A drive shaft crosses an open gap in a mower's chassis at 3600 rpm and must be shut in. Distances are in mm along the shaft from the front face of the gearbox shelf's end wall.

- The wall is 5 thick, and an opening can be cut in it to suit.
- A bulkhead faces it at 103.
- The shaft is 30 in diameter. A coupling, 65 in diameter, reaches from behind the wall to 25.
- The shelf, with the guard on it, slides endwise over the shaft and coupling at assembly, and comes off the same way.
- No opening may let a finger in.
- One per machine, 40 a year.

The guard has to pass over the coupling endwise, so it must be a plain round tunnel with more than 65 mm of bore. Stock tube of 76.1 x 2 mm has 72.1 mm, which leaves 3.5 mm all round. It needs only two saw cuts, while a folded guard would need bends and a seam.

The tube is 105 mm long. It starts flush with the wall's rear face, runs through the wall and is welded there, and ends 3 mm short of the bulkhead. That gap lets the shelf go home without touching and is too narrow for a finger. It carries no load, so S235 is enough.

CAD program (OpenSCAD, mm):

```openscad
// Shaft guard. Its origin is on the shaft's axis at the wall's rear face, 5 behind the front face that distances are measured from; z runs toward the bulkhead.

$fn = 96;

eps = 0.01;
THIN = 2;
BULKHEADS = [-120, 470];  // along the machine; the first is the far face of the guard's bulkhead, which is 5 thick like the wall
SHAFT_GUARD_D = 76.1;
SHELF_X = [-682, -228];
SHAFT_GUARD_L = BULKHEADS[0] - SHELF_X[1] - 3;

module shaft_guard() {
    tube(SHAFT_GUARD_D, THIN, SHAFT_GUARD_L);
}

module tube(d, wall, length) {
    difference() {
        cylinder(d = d, h = length);
        translate([0, 0, -eps])
            cylinder(r = d / 2 - wall, h = length + 2 * eps);
    }
}

shaft_guard();
```
